- Lets a user set the drag of a tape roll by hand, by squeezing a spring along the roll's axle.
- Datum: outer end of the roll's drum, outwards positive.
- The drum is 75.8 mm across, with a recess 50 across and 25 deep. Tape rolls with a 76.2 bore are pushed on over the knob.
- Axle: stainless, M8 with 1.25 pitch, ending at 9.
- Spring: 15 mm outside, its outer end at -7 in the middle setting. It pushes with 14 N there and with 18 N two turns further in. The knob must also go two turns out.
- Room: the instrument's closed cover is at 21.
- Used with dry or gloved fingers, and wiped with ethanol.
- 150 a year.

The spring ends inside the drum but fingers need to grip outside it, so the knob has two diameters. It is turned from 6061 aluminium, knurled, tapped and anodised; a spring of 18 N asks for nothing harder.

A hub 20 mm across reaches 7 mm into the recess and gives the 15 mm spring a full seat. The rim is 36 across and 10 wide and starts 1 mm outside the drum. Two turns in move it by 2.5 mm, and it then dips into the 50 mm recess with 7 mm free all round. Two turns out, it ends at 13.5, well short of the cover. Rolls pass over it easily.

With friction taken as 0.2, thread and seat resist with about 18 x 0.2 x (4 + 7) = 40 N mm. At the rim's radius of 18 that is about 2 N, which two fingers manage.

The M8 thread runs right through. The axle fills 16 mm of it in the middle setting and 13.5 with the knob two turns out.

CAD program (OpenSCAD, mm):

```openscad
// Clutch knob. z = 0 is the hub's end that bears on the spring, at -7 from the datum in the middle setting; z points outwards.

$fn = 96;

KNOB_D = 36;
KNOB_L = 18;
KNOB_RIM = 10;
CHAMFER = 1;
eps = 0.01;

module rod(d, low, high) {
    translate([0, 0, low])
        cylinder(d = d, h = high - low);
}

module chamfered_rod(d, low, high, c) {
    hull() {
        rod(d - 2 * c, low, high);
        rod(d, low + c, high - c);
    }
}

difference() {
    union() {
        rod(20, 0, KNOB_L);
        chamfered_rod(KNOB_D, KNOB_L - KNOB_RIM, KNOB_L, CHAMFER); // knurled
    }
    rod(8, -eps, KNOB_L + eps); // M8
}
```
